- Links a crank to the knee of a folding lift and pulls the knee toward the crank to raise the load.
- Both shafts are 25 mm. The crank's throw is 23.5 mm.
- Datum: the crank's axis. The knee stands 152.9 mm behind it and 17.5 above with the lift down, and 97.3 behind and 47.5 above with it up. The top of the stroke must fall on the crank's dead centre.
- The crank pin is held between two webs 23 mm apart. A bridge joins the webs, with a flat 23 mm from the pin's axis.
- The shafts sit on different structures and may be slightly out of parallel.
- Pull: up to 16 kN, a few times a minute, slowly, without regular greasing.
- 150 a year.

The dead centre fixes the length: the raised knee is 108.2 mm from the crank's axis, and the throw adds 23.5, so the centres are 131.7 mm apart.

The rod is a flat link, laser-cut from 20 mm S355, which leaves room between the webs for a bush flange. Both eyes are bored in one set-up.

The crank's eye takes a dry composite bush, 25 x 28 mm. Its pressure is 16,000/(25 x 20) = 32 MPa. The eye's outer radius is 21, so it passes the bridge with 2 mm to spare.

The knee has more room, so its eye has a radius of 30 and holds a spherical plain bearing of 42 mm, pressed against a 2 mm shoulder. It takes up the error between the shafts, which would otherwise load the bush on its edge.

The bar is 24 mm deep and sees 33 MPa. The crank's eye is the weakest place: two walls of 7 x 20 mm carry 57 MPa.

The model, in build123d:

```python
"""Connecting rod."""

import math
from functools import cache
from build123d import *

LEAD_IN = 0.5
GROUND_CLEARANCE = 25
PLATE = 8
FLOOR = GROUND_CLEARANCE + PLATE
STROKE, LINK, PIVOT_RISE, PIVOT_Y = 60, 100, 30, (-135, 110)
BLOCK_PAD = (20, 60, 4)
CARRIER_Z = 234
LOW_PIVOT, TOP_PIVOT = FLOOR + BLOCK_PAD[2] + PIVOT_RISE, CARRIER_Z - PIVOT_RISE
KNEE_Z = (LOW_PIVOT + TOP_PIVOT) / 2
LIFT_BUSH = (25, 28, 21.5, 35)
PRESS = 0.03
ARM_T = 20
ARM_BOSS = 21
ROD_WAIST = 24
CRANK_AT = (-215, 118)
THROW = 23.5
RAISED_KNEE = (PIVOT_Y[0] + math.sqrt(LINK**2 - (KNEE_Z + STROKE / 2 - LOW_PIVOT) ** 2), KNEE_Z + STROKE / 2)
ROD_L = math.dist(CRANK_AT, RAISED_KNEE) + THROW  # the stroke ends at the crank's dead centre
JOINT, JOINT_SHOULDER, JOINT_EYE = (25, 42, 20, 16), 37, 30  # GE25, ISO 12240-1: bore, outside, widths of the inner and outer ring
JOINT_SEAT = JOINT[1] - PRESS  # N7
DOWN = (Align.CENTER, Align.CENTER, Align.MAX)


def facing(point, way, x_dir=None):
    """A place whose z points the given way."""
    return Plane(origin=point, z_dir=way, x_dir=x_dir or ((0, way[0], 0) if way[0] else (1, 0, 0))).location


def drill(points, d):
    with Locations(*points):
        Hole(d / 2)


def sink(places, d, depth):
    """Flat-bottomed holes, down from each place."""
    with Locations(*places):
        Cylinder(d / 2, depth, align=DOWN, mode=Mode.SUBTRACT)


def level(points, z):
    return [(x, y, z) for x, y in points]


def seat(points, d, *mouths):
    """Bores with a lead-in at the heights given: 0 is the underside."""
    drill(points, d)
    for z in mouths:
        with Locations(*[facing(p, (0, 0, 1 if z else -1)) for p in level(points, z)]):
            Cone(d / 2, d / 2 + LEAD_IN, LEAD_IN, align=DOWN, mode=Mode.SUBTRACT)


def blind_seat(places, d, depth):
    """Bores that end on a shoulder, each with a lead-in."""
    sink(places, d, depth)
    with Locations(*places):
        Cone(d / 2, d / 2 + LEAD_IN, LEAD_IN, align=DOWN, mode=Mode.SUBTRACT)


def rise(sketch, low, high, mode=Mode.ADD):
    """Extrudes a sketch of the plan between two heights."""
    extrude(sketch.moved(Location((0, 0, low))), amount=high - low, dir=(0, 0, 1), mode=mode)


def link_outline(length, waist, far_eye=ARM_BOSS):
    """Two round eyes and the bar between them."""
    with BuildSketch() as sketch:
        Circle(ARM_BOSS)
        with Locations((length, 0)):
            Circle(far_eye)
        Rectangle(length, waist, align=(Align.MIN, Align.CENTER))
        fillet([v for v in sketch.vertices() if abs(abs(v.Y) - waist / 2) < 0.01], 12)
    return sketch.sketch


ROD_SEAT = (ARM_T + JOINT[3]) / 2


@cache
def make_connecting_rod():
    """A bush at the crank, and a spherical bearing at the knee: the two axes needn't be parallel.

    The origin is on the crank pin's axis, not the crank's, at the rod's underside; x runs to the knee, and both seats open upward.
    CRANK_AT and RAISED_KNEE are places in the robot: the distance behind its middle, and the height above the ground."""
    with BuildPart() as rod:
        rise(link_outline(ROD_L, ROD_WAIST, JOINT_EYE), 0, ARM_T)
        seat([(0, 0)], LIFT_BUSH[1], ARM_T)
        drill([(ROD_L, 0)], JOINT_SHOULDER)
        blind_seat([(ROD_L, 0, ARM_T)], JOINT_SEAT, ROD_SEAT)
    return rod.part


result = make_connecting_rod()
```
